This plate carries every unit of a small indoor robot car; 3,000 are needed a year. From the point on the centre line under the wheel axle, M3 screws hold: a caster, three on a 27.5 mm circle centred 75.5 ahead, one foremost; a controller, 60 ahead and 25 behind, 40 to each side; two motor brackets, 7 ahead and 7 behind, 31.5 to each side; a battery clip, 25 ahead, 18 to each side; two sensors, 85 ahead, 31 to each side. The bracket webs, 24 mm long, rise past the plate 40.8 mm from the centre line, their 1.2 mm feet under it, held by M3 x 8 screws and 4 mm high lock nuts. Sensor plugs, 9 x 3.6 mm at the flange, pass up through the plate about 30 ahead, and the clip's 6 mm wide ramp dips 1.6 mm into it 2 to 7 behind. A push on the controller puts 11 N on its front screws and 9 N on a wheel 63.5 mm out.

The plate only has to be flat, with holes in the right places, so I laser-cut it from acrylic sheet and pay for no tool. Screw length limits the thickness: 8 - 4 - 1.2 = 2.8 mm, so I take 2.5 mm sheet.

It is 139 x 101 mm, with a waist 75 mm wide that leaves 3.3 mm to the bracket webs. If the caster's support is ignored, 11 N acts 53 mm ahead of the front bracket screws. Across the waist, less two holes, that gives 583 N mm / 71 mm³ = 8 MPa. At a bracket's screws the wheel's 9 N gives 9 x 32 / 18 = 16 MPa, still far below what acrylic breaks at.

Acrylic cracks from sharp inside corners, so the waist's inside curves have radii of 10 mm or more. M3 holes are 3.4 mm. Two 10 mm holes pass the plugs, whose diagonal is 9.7 mm, and a third takes the ramp. Eight spare holes are cut in the same pass.

The model, in FreeCAD:

```python
"""Chassis plate."""

import math
import FreeCAD as App
import Part
from FreeCAD import Vector

plate_t = 2.5
plate_w = 101
nose_x, nose_r, nose_corner_r = -94, 120, 14
tail_x, tail_corner_r = 45, 8
waist_w, waist_front, waist_sweep_r, waist_sweep, waist_hook_r, waist_corner_r = 75, -29, 50, 25, 12, 1
waist_rear, waist_rear_r = 12, 10
plate_hole_d = 3.4
spare_holes = [(-88, 22.5), (-59.5, 45.5), (-54, 22.5), (-53.5, 15)]
wire_hole, wire_hole_d = (-31.5, 26.5), 10  # passes a three-way plug
caster_x, caster_circle = -75.5, 27.5
gearbox_y = 42
foot_hole_x = 7
foot_hole_in = 10.5
board_l = 91
board_w = 86
board_x = -17.5
board_inset = 3
board_holes = [(i * (board_l / 2 - board_inset), j * (board_w / 2 - board_inset)) for i in (-1, 1) for j in (-1, 1)]
sensor_hole = (-85, 31)
battery_l = 46
battery_x = -25
clip_rear = battery_l / 2 + 4
clip_hole_y = 18
ramp_hole, ramp_hole_d = (battery_x + clip_rear + 2, 0), 10


def both_sides(*points):
    return [(x, side * y) for side in (-1, 1) for x, y in points]


def polar(center, radius, angle):
    a = math.radians(angle)
    return center + Vector(radius * math.cos(a), radius * math.sin(a), 0)


def arc(center, radius, start, end):
    points = [polar(center, radius, a) for a in (start, (start + end) / 2, end)]
    return Part.Arc(*points).toShape()


def upright_edges(shape):
    return [e for e in shape.Edges if abs(e.CenterOfMass.z - plate_t / 2) < 1e-4]


def holes(points, diameter):
    return [Part.makeCylinder(diameter / 2, plate_t, Vector(x, y, 0)) for x, y in points]


caster_holes = [(caster_x - caster_circle / 2 * math.cos(math.radians(a)), caster_circle / 2 * math.sin(math.radians(a))) for a in (0, 120, 240)]
spacer_holes = [(board_x + x, y) for x, y in board_holes]
foot_holes = both_sides(*[(x, gearbox_y - foot_hole_in) for x in (-foot_hole_x, foot_hole_x)])
clip_holes = both_sides((battery_x, clip_hole_y))

plate = Part.makeBox(tail_x - nose_x + 2, plate_w, plate_t, Vector(nose_x - 2, -plate_w / 2, 0))
plate = plate.common(Part.makeCylinder(nose_r, plate_t, Vector(nose_x + nose_r, 0, 0)))
plate = plate.makeFillet(nose_corner_r, [e for e in upright_edges(plate) if e.CenterOfMass.x < 0])
plate = plate.makeFillet(tail_corner_r, [e for e in upright_edges(plate) if e.CenterOfMass.x > tail_x - 0.01])

sweep_center = Vector(waist_front, waist_w / 2 + waist_sweep_r, 0)
sweep_end = -90 - waist_sweep
hook_center = polar(sweep_center, waist_sweep_r - waist_hook_r, sweep_end)
back_center = Vector(waist_rear, waist_w / 2 + waist_rear_r, 0)
hook_end = polar(hook_center, waist_hook_r, -180)
back_end = polar(back_center, waist_rear_r, 0)

floor = Part.LineSegment(Vector(waist_rear, waist_w / 2, 0), Vector(waist_front, waist_w / 2, 0)).toShape()
sweep_in = arc(sweep_center, waist_sweep_r, -90, sweep_end)
hook = arc(hook_center, waist_hook_r, sweep_end, -180)
back = arc(back_center, waist_rear_r, 0, -90)
outside = Part.makePolygon([hook_end, Vector(hook_end.x, plate_w, 0), Vector(back_end.x, plate_w, 0), back_end])
waist = Part.Face(Part.Wire([floor, sweep_in, hook] + outside.Edges + [back])).extrude(Vector(0, 0, plate_t))
plate = plate.cut([waist, waist.mirror(Vector(0, 0, 0), Vector(0, 1, 0))])
plate = plate.makeFillet(waist_corner_r, [
    e for e in upright_edges(plate)
    if abs(e.CenterOfMass.y) > plate_w / 2 - 0.01 and hook_end.x - 1 < e.CenterOfMass.x < back_end.x + 1
])

plate = plate.cut(
    holes(caster_holes + spacer_holes + foot_holes + clip_holes + both_sides(sensor_hole, *spare_holes), plate_hole_d)
    + holes(both_sides(wire_hole), wire_hole_d)
    + holes([ramp_hole], ramp_hole_d)
)

result = plate
Part.show(result)
```
